Pins arrive through a hose above a moving nest. An arm holds the hose's end there, and this upright holds the arm.

- It stands against the right end of a deck that is 69 mm deep and 12 mm thick. Heights count from the deck's underside and depths from its front edge.
- The deck's end has M4 threads at depths 14 and 52 mm and protruding 3 mm dowels at 5 and 34 mm, all at height 6 mm.
- The arm's underside is at height 54.5 mm. It covers depths 41 to 69 mm and needs two M3 screws and two 3 mm dowels from above.
- The hose's end is 50 mm inboard of the deck's end. It must stay 0.5 mm above the nest, and is pushed down with up to 100 N when a hose is fitted.
- Yearly need: 40.

The hose's end must not touch the nest when someone pushes a hose on, so stiffness comes first. I use a plain 6061 plate, 8 mm thick, 69 mm deep like the deck and 54.5 mm high.

The push acts 54 mm from the plate's middle, which makes 5,400 N mm. Even if only the 28 mm under the arm worked, the stress would be 5,400 / (28 × 8² / 6) = 18 MPa. The hose's end would sink about 0.15 mm of its 0.5 mm through this plate's bending.

Eight millimetres also leave 2.5 mm beside the M3 threads and dowels in the top edge. The dowels are pressed in there, 21 mm apart, with the screws between them. The holes for the deck's dowels are a slip fit, so the plate comes off and returns to the same place. M4 heads are sunk. It is milled on both sides and anodised.

CAD program (OpenSCAD, mm):

```openscad
// Bridge pillar: the upright that holds the arm, which is called the bridge here.
//
// The deck's underside is z = 0, its front edge y = 28 and its right end x = 95.

$fn = 96;
eps = 0.01;

PITCH = 0.5;        // M3
TAP_DRILL = 2.5;    // M3
CLEARANCE = 4.5;    // M4
COUNTERBORE = [8, 4.5];  // M4: diameter, depth
DOWEL = [3, 16];    // ISO 8734; half its length is pressed into one piece
DOWEL_PRESS = 0.03;
DOWEL_SLIP = 0.02;
LEAD_IN = 0.5;
DRILL_POINT = 118;

DECK_X = 95;
DECK_Y = [28, 97];
DECK_T = 12;
RAIL_Y = 62;
BRIDGE_Y = [69, DECK_Y[1]];
BRIDGE_Z = 54.5;
BRIDGE_PILLAR_T = 8;
BRIDGE_MID_Y = (BRIDGE_Y[0] + BRIDGE_Y[1]) / 2;

function drill_point(d) = d / 2 / tan(DRILL_POINT / 2);

// Each hole has its mouth at z = 0 and goes down.

module counterbored(depth) {
    translate([0, 0, -depth - eps])
        cylinder(d = CLEARANCE, h = depth + 2 * eps);
    translate([0, 0, -COUNTERBORE[1]])
        cylinder(d = COUNTERBORE[0], h = COUNTERBORE[1] + eps);
}

// Blind: drilled three pitches deeper than the thread.
module tapped(thread, thread_depth) {
    r = TAP_DRILL / 2;
    depth = thread_depth + 3 * PITCH;
    rotate_extrude()
        polygon([
            [0, eps], [thread / 2, eps],
            [thread / 2, -thread_depth], [r, -thread_depth],
            [r, -depth], [0, -depth - drill_point(TAP_DRILL)]
        ]);
}

// A bore with a 45 degree lead-in; point is the height of the drill point.
module dowel_bore(d, depth, point = 0) {
    sink = DOWEL[0] + LEAD_IN;
    rotate_extrude()
        polygon([
            [0, eps], [sink / 2 + eps, eps],
            [d / 2, (d - sink) / 2],
            [d / 2, -depth], [0, -depth - point]
        ]);
}

// Blind, and tight on the dowel.
module dowel_seat() {
    d = DOWEL[0] - DOWEL_PRESS;
    dowel_bore(d, DOWEL[1] / 2 + 1.5, drill_point(d));
}

// Through, and a slip fit on the dowel.
module dowel_hole(depth) {
    dowel_bore(DOWEL[0] + DOWEL_SLIP, depth + eps);
}

// Places a hole in the pillar's outer side.
module in_side(y) {
    translate([DECK_X + BRIDGE_PILLAR_T, y, DECK_T / 2])
        rotate([0, 90, 0])
            children();
}

// Places a hole in the pillar's top.
module in_top(y) {
    translate([DECK_X + BRIDGE_PILLAR_T / 2, y, BRIDGE_Z])
        children();
}

module pillar() {
    difference() {
        translate([DECK_X, DECK_Y[0], 0])
            cube([BRIDGE_PILLAR_T, DECK_Y[1] - DECK_Y[0], BRIDGE_Z]);

        for (y = [42, 80])
            in_side(y) counterbored(BRIDGE_PILLAR_T);
        for (y = [33, RAIL_Y])
            in_side(y) dowel_hole(BRIDGE_PILLAR_T);
        for (s = [-1, 1]) {
            in_top(BRIDGE_MID_Y + s * 4) tapped(3, 11);
            in_top(BRIDGE_MID_Y + s * 10.5) dowel_seat();
        }
    }
}

pillar();
```
